One shaft carries the rotor, the bearings and the encoder of a 3,000 rpm servo motor, of which 10,000 are built a year. Along the axis from the mounting face, positive into the motor, it offers the customer 19 h6 out to -35 mm with a 6 x 6 x 25 key centred at -19.5 and an M5 end thread, then meets a lip seal for 20 h11 from -2.5 to 4.5, a 20 mm bearing from 8 to 22 held in front by a 1.2 mm circlip, a magnet core of 19.97 mm bore with a 3.9 mm driving tab from 31.55 to 65.05 between two 4 mm rings, a 15 mm bearing from 75 to 86, and an 8 mm encoder hub from 93. It takes 196 N sideways at the key, 69 N along the axis and 4.5 N m; the front bearing, circlip and seal go on over the customer's end, the rotor's parts and the rear bearing over the other.

Stress is low: 196 N at 27.5 mm gives about 8 MPa in the 19 mm circlip groove. The standard bores set the diameters, so plain C45 will do, turned from bar and ground on its seats.

One 26 mm collar between 22 and 27.55 mm locates both the front bearing and the first ring of the rotor, so these lengths hang on a single piece of metal. From there the diameters fall toward both ends.

The seal's track is 19.9 mm. That is within the seal's tolerance, and the 20 mm bearing passes over it without scoring it. The track is hardened and ground smooth. It runs down to 19 mm in a 20° cone, which leads the seal on and keeps the customer's hub from sliding further in.

A slot 4 mm wide and 2 mm deep drives the core. It runs out toward the rear bearing, so the core can be pressed straight on.

The model, in CadQuery:

```python
"""Shaft."""

from math import radians, tan
import cadquery as cq

lead_in = 0.5
front_bearing = (20, 47, 14)  # 6204
front_bearing_x = 8
plate_x = front_bearing_x + front_bearing[2]
rear_bearing = (15, 35, 11)  # 6202
rear_bearing_x = 75
sheets, sheet_t = 96, 0.35
stack = sheets * sheet_t
stack_x = 31.5
shaft_d, shaft_out = 19, 35  # 19 h6
key_w = 6
key_depth = 3.5
key_x = -19.5
keyway_w, keyway_length = 5.97, 25.2  # 6 P9
end_thread, end_thread_depth, end_centre_depth = 5, 12.5, 7  # centre hole DIN 332 DS M5
centre_depth = 2.6
collar_d, core_seat_d, neck_d, step_d, stub_d = 26, 20, 19, 12, 8
track_d, stop_x = 19.9, -5  # the seal's track lies within DIN 3760's 20 h11, is thinner than the bearing's bore, and ends in the stop for the user's hub
cone_angle = 20  # lead-ins for the seal, the bearing and the core
bearing_fit = 0.005
clip_d = 19
clip_groove = 1.3
clip_land = 1.9
tab_w, tab_depth = 4, 2
core_sheets, core_sheet_t = 67, 0.5  # the rotor's flux is steady, so thicker and cheaper strip will do
core_length = core_sheets * core_sheet_t
core_x = stack_x + (stack - core_length) / 2
ring_t = 4
collar_end_x = core_x - ring_t
neck_x = core_x + core_length + ring_t + 1
hub_x = 93
shaft_end_x = 110
hub_gap = 1.5  # to the shaft's shoulder: the spring plate alone places the encoder along the shaft


def lean(height, angle):
    """How far a drafted wall moves over its height."""
    return height * tan(radians(angle))


def turned(points):
    """A closed profile from (radius, z) points, revolved about the Z axis."""
    return cq.Workplane("XZ").polyline(points).close().revolve(360, (0, 0), (0, 1))


def blind_hole(d, depth, pitch):
    """A tapped hole down from z = 0: the thread at its major diameter, then the tap drill and its point."""
    core, drilled = (d - pitch) / 2, depth + 2 * pitch
    return turned([(0, 0), (d / 2, 0), (d / 2, -depth), (core, -depth), (core, -drilled), (0, -drilled - lean(core, 20))])


def above(x, height):
    """The workplane at that height above the shaft's axis, with its origin at z = x; its normal is +Y."""
    return cq.Workplane(cq.Plane(origin=(0, height, x), xDir=(1, 0, 0), normal=(0, 1, 0)))


front_journal, rear_journal, stub_fit_d = front_bearing[0] + bearing_fit, rear_bearing[0] + bearing_fit, stub_d - 0.01
front_steps = [(collar_d, plate_x, 0.3), (front_journal, front_bearing_x - clip_groove - clip_land, (front_journal - track_d) / 2),
               (track_d, stop_x, (track_d - shaft_d) / 2), (shaft_d, -shaft_out, 1)]
rear_steps = [(collar_d, collar_end_x, 0.3), (core_seat_d, neck_x, (core_seat_d - neck_d) / 2), (neck_d, rear_bearing_x, 0.2),
              (rear_journal, rear_bearing_x + rear_bearing[2] + 0.8, lead_in), (step_d, hub_x - hub_gap, 0.3), (stub_fit_d, shaft_end_x, lead_in)]


def stepped(steps):
    """(radius, z) along those steps, to the axis at the shaft's end."""
    way, points = 1 if steps[-1][1] > 0 else -1, []
    run = way / tan(radians(cone_angle))
    for (d, end, edge), next_d in zip(steps, [step[0] for step in steps[1:]] + [0]):
        next_r = next_d / 2
        if next_r < d / 2 - edge - 0.001:
            points += [(d / 2, end - way * edge), (d / 2 - edge, end), (next_r, end)]
        else:
            points += [(d / 2, end - run * edge), (next_r, end - run * (edge - d / 2 + next_r))]
    return points


shaft = turned(stepped(front_steps)[::-1] + stepped(rear_steps))
for end, depth in ((shaft_end_x, -centre_depth), (-shaft_out, end_centre_depth)):
    shaft = shaft.cut(turned([(0, end), (lean(abs(depth), 30), end), (0, end + depth)]))

clip = cq.Workplane("XY", origin=(0, 0, front_bearing_x)).circle(collar_d / 2).circle(clip_d / 2).extrude(-clip_groove)
keyway = above(key_x, shaft_d / 2 - key_depth).slot2D(keyway_length, keyway_w, 90).extrude(key_w)
tab_slot = (
    above((core_x + rear_bearing_x) / 2, core_seat_d / 2 - tab_depth)
    .slot2D(rear_bearing_x - core_x + tab_w, tab_w, 90)
    .extrude(key_w)
)
thread = (
    blind_hole(end_thread, end_thread_depth, 0.8)
    .rotate((0, 0, 0), (1, 0, 0), 180)
    .translate((0, 0, -shaft_out))
)

result = shaft.cut(clip).cut(keyway).cut(tab_slot).cut(thread)
```
